Two of these hold the side walls of an open wafer cassette apart at the bottom; we build 6,000 a year. The walls' inner faces must stand 262.4 mm apart.

Take the axis of the end screws as datum. One M3 screw enters each end and reaches 8.9 mm in. Beside it, 8 mm to the front and 8 mm to the rear, each wall has a peg 2.8 mm in diameter and 2.5 mm long, to stop the piece turning. The tool's table is 4.2 mm below the axis and must not be touched. The lowest frame lies 8.3 mm above it, and its tape needs 4 mm to sag. At the rear position a post stands 13 mm behind the axis.

It carries no lifting load. It is washed in water at up to 60 °C, and must not hold a puddle.

A plain flat bar meets this: 6061-T6, sawn, with both ends milled in one set-up, because the 262.4 mm length sets how the frames fit.

Thickness is 6 mm, centred on the screws. That leaves 1.5 mm of metal above and below the M3 thread. The underside clears the table by 1.2 mm, and the top lies 5.3 mm under the frame, so the tape has its 4 mm. Width is 25 mm. This leaves 3 mm of metal outside each peg hole and clears the rear post by 0.5 mm.

Each end has an M3 thread 10.5 mm deep in a 12.5 mm drilling, and two peg holes 3 mm across and 3 mm deep. The pegs enter with 0.2 mm of play and don't bottom, so the wall seats on the milled end. The bar is the same both ways round.

The part in CadQuery (millimetres):

```python
"""Bottom tie."""

import cadquery as cq

FRAME_FLATS = 276
GROOVE_DEPTH = 7.6
FLOOR_X = FRAME_FLATS / 2 + 0.8
INNER_X = FLOOR_X - GROOVE_DEPTH
KEY_HOLE = 3
KEY_DEPTH = 3
M3 = 3
M3_DRILL = 2.5
BODY_THREAD, BODY_DRILL_DEPTH = 10.5, 12.5
TIE_W = 25
TIE_T = 6
TIE_KEY_Y = 8


def tapped_ends(body, *places):
    """The end screws' holes in both ends of the bar, at each (y, z); on the <X end, y counts toward -Y."""
    for end in ("<X", ">X"):
        body = (
            body.faces(end)
            .workplane(origin=(0, 0, 0))
            .pushPoints(places)
            .hole(M3, BODY_THREAD)
            .pushPoints(places)
            .hole(M3_DRILL, BODY_DRILL_DEPTH)
        )
    return body


part = cq.Workplane("XY").box(2 * INNER_X, TIE_W, TIE_T)
part = tapped_ends(part, (0, 0))
for end in ("<X", ">X"):
    part = (
        part.faces(end)
        .workplane(origin=(0, 0, 0))
        .pushPoints([(-TIE_KEY_Y, 0), (TIE_KEY_Y, 0)])
        .hole(KEY_HOLE, KEY_DEPTH)
    )

result = part
```
